- Lines the hollow shaft of a robot joint, so that the wires don't touch the shaft, which spins 101 times faster than the joint. It also carries the ring of the joint's angle encoder.
- Datum: the step in the output flange on which its front end stands. The flange holds it in a bore of 11.95 mm from 0 to 6 mm, and must turn it without slip. Below the step the wire passage goes on at 10 mm.
- The spinning shaft has a bore of 13.5 mm.
- A ball bearing of 12 mm bore steadies it from 114.3 to 118.3 mm. It slides in when the joint is closed.
- The encoder ring, 12 mm bore, sits from 128.6 to 134.6 mm. It is slid to its place and locked by an M2 set screw.
- Ten wires lie loose inside and twist by a full turn each way.
- 6,000 a year.

One outside diameter can serve all three fits. At 11.99 mm the tube is 0.04 mm over the flange's bore, which is a press fit, and 0.01 mm under the bearing and the encoder ring, which slide on. It needs no steps, and grinding sets the whole length in one operation.

The bore is 10 mm, like the passage in the flange, so the wires meet no step there, only the 0.3 mm groove that the tube's inside chamfer leaves. The flange's corner at that groove must be deburred. The 10 mm bore leaves a 1 mm wall, enough for a piece that carries only an encoder ring. To the spinning shaft there is 0.75 mm all round.

I start from drawn 6061-T6 tube and finish both ends on the lathe with 0.3 mm chamfers, inside for the wires and outside for the press fit. The length is 135.6 mm, 1 mm beyond the ring, which leaves room to set the ring's height.

The model, in OpenSCAD:

```openscad
// Large cable tube.

$fn = 96;

SLIP = 0.005;  // a side, for this tube under its bearing and the encoder ring
TUBE_D = 12;
TUBE_BORE = 10;
tube_length = 135.6;
chamfer = 0.3;

// Half the section of the tube, in (r, z).
module cable_tube_section() {
    outer = TUBE_D / 2 - SLIP;
    inner = TUBE_BORE / 2;
    polygon([
        [inner + chamfer, 0],
        [outer - chamfer, 0],
        [outer, chamfer],
        [outer, tube_length - chamfer],
        [outer - chamfer, tube_length],
        [inner + chamfer, tube_length],
        [inner, tube_length - chamfer],
        [inner, chamfer]
    ]);
}

rotate_extrude() cable_tube_section();
```
